- Softens the stop of an air cylinder, where a collar on the moving rod comes up against the fixed nose of the rear cap.
- Datum: the nose's end face, flat from 15.1 to 27 mm across, on a nose of 28 mm.
- The collar's face is flat from 19 to 26.5 mm across, and stops 6 mm from the datum at full stroke.
- The 11.97 mm rod slides through the part, which may ride along between nose and collar.
- A mounting foot with a hole to suit the nose must pass over it.
- Blow: 1 J, with no more than 2.5 kN of force. Meanwhile the air pushes on, with 414 N at 6 bar and 621 N at 9 bar. The piston has 2 mm left before it hits metal.
- -5 to 70 °C, with some oil.
- 5,000 a year.

The part has to give, but by less than 2 mm. A plain ring of TPU, 6 mm thick, should yield about 1.2 mm at 2.5 kN if its force rises evenly. That takes up 1.5 J: the blow of 1 J, and the push of 414 N behind it. With 621 N it has to take up 1.8 J, and yields about 1.3 mm at 2.8 kN. So the ring misses the limit of force by a tenth at 9 bar, and at −5 °C, where the plastic stiffens, it misses it at 6 bar too.

A softer TPU alone won't mend that. At 9 bar only a ring of 1.1 to 1.6 kN for each mm keeps within both limits, and TPU changes by more than that between −5 and 70 °C. The machine has to run slower, so that the blow is 0.3 J at most, or take the rest in a shock absorber of its own. At 9 bar this ring then yields about 0.9 mm at 1.9 kN, and keeps within both limits from 0.4 to 2.5 times its stiffness. These are estimates to be tested, also at −5 °C and at 70 °C, where the plastic softens. At 2.5 kN the collar presses on about 250 mm², or 10 MPa.

The ring is 28 mm across, like the nose, and is moulded to +0/-0.5 mm, so whatever passes the nose passes the bumper. A 12.2 mm bore lets it ride freely on the rod, which keeps it captive without any fixing.

It is injection moulded, with 1 degree of draft inside and out. The sprue enters on the face that lies on the nose, and its stub is faced off so that the ring sits flat. The outer edge towards the collar has a 0.8 mm radius.

The part in CadQuery (millimetres):

```python
"""Bumper."""

import cadquery as cq
from math import radians, tan

NOSE_D = 28
ROD_D = 12  # nominal; the rod itself measures 11.97
BUMPER_D, BUMPER_L, BUMPER_EDGE_R = NOSE_D, 6, 0.8
BUMPER_BORE, MOULD_DRAFT = ROD_D + 0.2, 1


def lean(length, degrees):
    return length * tan(radians(degrees))


draft = lean(BUMPER_L, MOULD_DRAFT)
bumper = (
    cq.Workplane("XZ")
    .polyline([
        (BUMPER_BORE / 2, 0),
        (BUMPER_D / 2, 0),
        (BUMPER_D / 2 - draft, BUMPER_L),
        (BUMPER_BORE / 2 + draft, BUMPER_L),
    ])
    .close()
    .revolve(360, (0, 0, 0), (0, 1, 0))
    .faces(">Z")
    .edges(cq.selectors.RadiusNthSelector(-1))
    .fillet(BUMPER_EDGE_R)
)

result = bumper
```
